Design the side rail of a low deck on which an operator stands. One lies on the left and one on the right, each flat on a 60 × 30 base rail whose M6 slot runs 15 outboard of the centreline.

From the front end: 30 mm square bars meet its inner side end-on at 15, 505, 580 and 655, and a 60 wide one has cores at 340 and 370. All cores are threaded M6 at mid-height. At 730 a 30 mm bar lies across the rear end, with M6 screws 15 either side of the centreline. On top at 325 sits a lashing plate. Its M12 bolt stands 8.5 below the plate, and its M6 screws are 15 off the centreline, 26 ahead and behind.

Standing on the heels puts 1.6 kN down on the joint at 655 and lifts the one at 505 with 0.6 kN. Height 35 at most. Four a year, indoors.

I use 60 × 30 slotted 6063 profile laid flat, sawn to 730. The slots take the lashing plate's nuts on top. On the inner side they take corner brackets, which share the 1.6 kN at the rear bar with its single M6 screw.

Six cross holes meet the bars' cores. The heads drop through 10.5 ways in the outer core and bear on the inner one, so the hollow isn't squeezed. The rear end has two M6 threads, 22 deep.

Two upright holes, 75 and 695 from the front and 15 outboard, hold the rail down to the base. Their 13 mm washer seats are 9.2 deep, so the heads lie under the top. Seats are cut in both faces, and so is the 14 mm well for the M12 bolt: turned over, the same rail serves the other side.

CAD program (build123d, mm):

```python
"""Deck rail. z runs rearward from mid-length, 365 behind the front end; x points outboard, and y up or, turned over, down.
DECK_END and the places in _Y count from a point 15 behind the front end."""

import math
from collections import namedtuple
from build123d import *

PITCH = {3: 0.5, 4: 0.7, 5: 0.8, 6: 1, 8: 1.25, 12: 1.75}
CORE = {3: 2.5, 4: 3.3, 5: 4.2, 6: 5, 8: 6.8, 12: 10.2}
CLEAR = {3: 3.4, 4: 4.5, 5: 5.5, 6: 6.6, 8: 9}
COUNTERBORE = {4: 8, 5: 10, 6: 11, 8: 15}
WASHER = {4: (4.3, 9, 0.8), 5: (5.3, 10, 1), 6: (6.4, 12, 1.6)}  # ISO 7089
DOWEL, DOWEL_L = 5, 12  # ISO 2338 and DIN 7979
Groove = namedtuple("Groove", "grid mouth lip wide side floor deep thread wall")
SLOT6 = Groove(grid=30, mouth=6.2, lip=3, wide=17, side=5, floor=8.6, deep=9.2, thread=6, wall=1.5)
BAR = SLOT6.grid
PROFILE_R, END_THREAD = 2, 22
CORE_LEDGE, HEAD_WAY = 2, 10.5  # a core reaches so far past its slot's floor; passes an M6 head
POST_BORE = 34.3  # middle bore of an 80 x 80 profile, not used here
LIGHT_CORE = 13.2  # where the cores of the light 80 x 80 series begin
FRONT_Y = -15
DECK_END = 715
BEARER_PITCH = 75
TOE_BEARER_Y = 340
DECK_SCREW_Y = (60, 680)
EYE_Y = 310
FOOT_Y = 565
Drilling = namedtuple("Drilling", "at along d depth point tap thread sink ream", defaults=(False, 0, 0, 0, False))


def at_z(points, z):
    return [(x, y, z) for x, y in points]


def through(points, along, d, depth, sink=0):
    return [Drilling(p, along, d, depth, sink=sink) for p in points]


def flat(points, along, d, depth, lead=0):
    """Flat-bottomed: a counterbore or a pilot's seat."""
    return [Drilling(p, along, d, depth, point="flat", sink=lead and d + 2 * lead) for p in points]


def reamed(points, along, depth, blind=False, under=0, d=DOWEL):
    """For a dowel; under: reamed so much smaller, where the fit alone keeps it in."""
    return [Drilling(p, along, d - under, depth, blind and "cone", ream=True) for p in points]


def dowelled(points, along):
    """Blind, for half a dowel."""
    return reamed(points, along, DOWEL_L / 2 + 2, blind=True)


def half_section(points):
    with BuildSketch(Plane.XZ) as section:
        Polygon(*points, align=None)
    return section.sketch


def drills(holes):
    """The metal that a list of holes takes away."""
    tools = []
    for h in holes:
        r = h.d / 2
        wall = [(h.sink / 2, 0), (r, h.sink / 2 - r)] if h.sink else [(h.tap / 2, 0), (h.tap / 2, h.thread)] if h.tap else [(r, 0)]
        if h.tap and h.thread < h.depth:
            wall += [(r, h.thread)]
        if not h.tap or h.thread < h.depth:
            wall += [(r, h.depth)]
        tip = h.depth + (r / math.tan(math.radians(59)) if h.point == "cone" else 0)
        with BuildPart() as tool:
            revolve(half_section([(0, 0), *wall, (0, tip)]), axis=Axis.Z)
        tools.append(Plane(h.at, z_dir=h.along).location * tool.part)
    return tools


def cells(groove, nx, ny):
    return [((i - (nx - 1) / 2) * groove.grid, (j - (ny - 1) / 2) * groove.grid) for i in range(nx) for j in range(ny)]


def profile_section(groove, nx, ny, light=False):
    w, h, g = nx * groove.grid, ny * groove.grid, groove
    half = [(1, g.mouth / 2), (-g.lip, g.mouth / 2), (-g.lip, g.wide / 2), (-g.side, g.wide / 2), (-g.deep, g.floor / 2)]
    mouths = [Location((s * w / 2, y, 0), 90 - 90 * s) for s in (-1, 1) for _, y in cells(g, 1, ny)]
    mouths += [Location((x, s * h / 2, 0), 90 * s) for s in (-1, 1) for x, _ in cells(g, nx, 1)]
    hollow, corner = g.grid - g.wide - 2 * g.wall, (g.grid - g.wide) / 2
    with BuildSketch() as section:
        RectangleRounded(w, h, PROFILE_R)
        with Locations(*mouths):
            Polygon(*half, *[(x, -y) for x, y in half[::-1]], align=None, mode=Mode.SUBTRACT)
        with Locations(*cells(g, nx, ny)):
            Circle(CORE[g.thread] / 2, mode=Mode.SUBTRACT)
        with GridLocations(w - corner, h - corner, 2, 2):
            RectangleRounded(corner - 2 * g.wall, corner - 2 * g.wall, 0.5, mode=Mode.SUBTRACT)
        if nx > 1:
            RectangleRounded(hollow, h - 2 * g.wall - 1, 1, mode=Mode.SUBTRACT)
        if ny > 1:
            RectangleRounded(w - 2 * g.wall - 1, hollow, 1, mode=Mode.SUBTRACT)
            if light:
                for turn in (0, 90):
                    RectangleRounded(w - 2 * (g.deep + g.wall), 2 * LIGHT_CORE, 2, rotation=turn, mode=Mode.SUBTRACT)
            else:
                Circle(POST_BORE / 2, mode=Mode.SUBTRACT)
        elif nx > 1:
            RectangleRounded(g.grid - g.floor - 2 * CORE_LEDGE, 2 * (g.grid / 2 - g.deep), 0.5, mode=Mode.SUBTRACT)
    return section.sketch


Profile = namedtuple("Profile", "groove nx ny length holes light")


def profile(groove, nx, ny, length, ends=(), across=(), sunk=True, upright=(), wells=(), dowels=(), light=False):
    """ends: those that are tapped (-1, 1); across: places of screws that pass from +x; upright: places of screws that pass along y;
    dowels: their places in the tapped ends; wells: (place, d, face) of the holes through which a stem stands into the hollow"""
    w, h, m = nx * groove.grid, ny * groove.grid, groove.thread
    holes = [Drilling((x, y, s * length / 2), (0, 0, -s), CORE[m], END_THREAD + 3 * PITCH[m], "cone", m, END_THREAD) for s in ends for x, y in cells(groove, nx, ny)]
    entries = [(w / 2, 0, z) for z in across]
    holes += through(entries, (-1, 0, 0), CLEAR[m], w)
    if nx > 1:  # the heads pass the outer core and bear on the inner one, so that the hollow isn't squeezed
        holes += through(entries, (-1, 0, 0), HEAD_WAY, w / 2 - 5)
    elif sunk:
        holes += flat(entries, (-1, 0, 0), COUNTERBORE[m], groove.deep)
    tops = [(groove.grid / 2, h / 2, z) for z in upright]
    holes += through(tops, (0, -1, 0), CLEAR[m], h)
    for s in (-1, 1):  # a washer seat in both faces: the same rail serves left and right
        holes += flat([(x, s * y, z) for x, y, z in tops], (0, -s, 0), WASHER[6][1] + 1, groove.deep)
    holes += [Drilling((0, s * h / 2, z), (0, -s, 0), d, h / 2 - 3) for z, d, s in wells]
    holes += [h for s in ends for h in dowelled(at_z(dowels, s * length / 2), (0, 0, -s))]
    return Profile(groove, nx, ny, length, holes, light)


def cores(middle):
    return [middle - BAR / 2, middle + BAR / 2]


DECK_Y = (FRONT_Y + DECK_END) / 2
DECK_BARS_Y = [FRONT_Y + BAR / 2] + [FOOT_Y + k * BEARER_PITCH for k in (-1, 0, 1)]
DECK_CORES = DECK_BARS_Y + cores(TOE_BEARER_Y)
DECK_RAIL = profile(SLOT6, 2, 1, DECK_END - FRONT_Y, ends=(1,), across=[y - DECK_Y for y in DECK_CORES], upright=[y - DECK_Y for y in DECK_SCREW_Y],
                    wells=[(EYE_Y - DECK_Y, 14, s) for s in (-1, 1)])
p = DECK_RAIL

with BuildPart() as bar:
    extrude(profile_section(p.groove, p.nx, p.ny, p.light), amount=p.length / 2, both=True)
    if p.holes:
        add(drills(p.holes), mode=Mode.SUBTRACT)

result = bar.part
```
